- Drives a robot's wrist-bend shaft from a motor beside it. 400 a year.
- Datum: rear end of the shaft, distances forward.
- Pinion: 33 teeth, module 1.5, 20° pressure angle, centre distance 84 mm; its teeth run from 2 mm behind the datum to 14 mm ahead.
- Shaft: 35 mm, with an 8 x 5 mm key from 7 to 23 mm. It slides in this piece and carries a 43 mm circlip at 3.4 to 5 mm, which must keep this piece from walking off rearward with 1 mm of play.
- Bearing: 45 x 68 x 12, from 17 to 29 mm, inside another gear whose rear face is at 17 mm. It is this piece's only support.
- Load: 7 N m steady, 17 N m peak, about 1,700 rpm, both directions.
- Runs in grease. The shop cannot grind tooth flanks.

The centre distance fixes the tooth count: 2 x 84 / 1.5 - 33 = 79. At peak the teeth carry 17 N m / 59.25 mm = 290 N, little for module 1.5, so a 12 mm face is enough. The pinion's teeth overlap it by 2 mm on each side.

With so light a load, unground flanks are acceptable. I turn and hob the wheel in 16MnCr5 and case-harden it against wear. The teeth are thinned by 0.1 mm to leave room for distortion. Only the seats are ground.

A 45 mm hub takes the bearing, with a 51 mm shoulder that also keeps the teeth 5 mm off the next gear. A 50 mm recess, 6 mm deep, receives the circlip; its floor is the face that the clip stops.

The keyway is broached right through the 35 mm bore. It leaves only about 2.3 mm of metal under the bearing seat, the weakest place of the wheel.

The part in CadQuery (millimetres):

```python
"""J5 wheel. Its axis is z, which points forward; the brief's datum, the rear end of the shaft, is at z = 111."""

import cadquery as cq
import math


def polar(r, angle):
    return r * math.cos(math.radians(angle)), r * math.sin(math.radians(angle))


LEAD = 0.6
SNUG = 0.01
KEY_W, KEY_H, KEY_SUNK = 8, 5, 3  # DIN 6885
WRIST_MODULE = 1.5
J5_WHEEL = 79
BACKLASH = 0.1  # the flanks are hobbed and case-hardened, and run in on the bench; no machine here grinds teeth


def half_tooth(module, teeth, r):
    """Half the angle of a 20 degree involute tooth at the radius r."""
    involute = lambda a: math.tan(a) - a
    pitch = module * teeth / 2
    base = pitch * math.cos(math.radians(20))
    return math.degrees(
        (math.pi * module / 2 - BACKLASH) / (2 * pitch)
        + involute(math.radians(20))
        - involute(math.acos(min(base / r, 1)))
    )


def hob(module, teeth, z0, z1):
    """The tooth gaps to cut into a blank."""
    pitch = module * teeth / 2
    root, tip = pitch - 1.25 * module, pitch + module
    radii = [root, (root + tip) / 2, tip]
    gaps = cq.Workplane("XY", origin=(0, 0, z0)).circle(module * (teeth + 6) / 2)
    for k in range(teeth):
        middle = 360 * k / teeth
        rise, fall = (
            [polar(r, middle + s * half_tooth(module, teeth, r)) for r in radii]
            for s in (-1, 1)
        )
        gaps = gaps.lineTo(*rise[0]) if k else gaps.moveTo(*rise[0])
        gaps = (
            gaps.threePointArc(rise[1], rise[2])
            .lineTo(*fall[2])
            .threePointArc(fall[1], fall[0])
        )
    return gaps.close().extrude(z1 - z0)


tip_radius = WRIST_MODULE * (J5_WHEEL + 2) / 2
collar = 51 / 2
seat = (45 + SNUG) / 2
recess = 50 / 2
shaft = 35 / 2

# The half section (r, z), with a lead-in on each outer corner
outside = [
    (tip_radius - LEAD, 111),
    (tip_radius, 111 + LEAD),
    (tip_radius, 123 - LEAD),
    (tip_radius - LEAD, 123),
    (collar, 123),
    (collar, 128 - LEAD),
    (collar - LEAD, 128),
    (seat, 128),
    (seat, 140 - LEAD),
    (seat - LEAD, 140),
]
inside = [
    (recess + LEAD, 111),
    (recess, 111 + LEAD),
    (recess, 117),
    (shaft + LEAD, 117),
    (shaft, 117 + LEAD),
    (shaft, 140 - LEAD),
    (shaft + LEAD, 140),
]
gear = (
    cq.Workplane("XZ")
    .polyline(outside + inside[::-1])
    .close()
    .revolve(360, (0, 0), (0, 1))
)

keyway_top = shaft - KEY_SUNK + KEY_H + 0.3
keyway = cq.Workplane("XY", origin=(0, 0, 117)).box(
    keyway_top, KEY_W, 140 - 117, centered=(False, True, False)
)

result = gear.cut(keyway).cut(hob(WRIST_MODULE, J5_WHEEL, 111, 123))
```
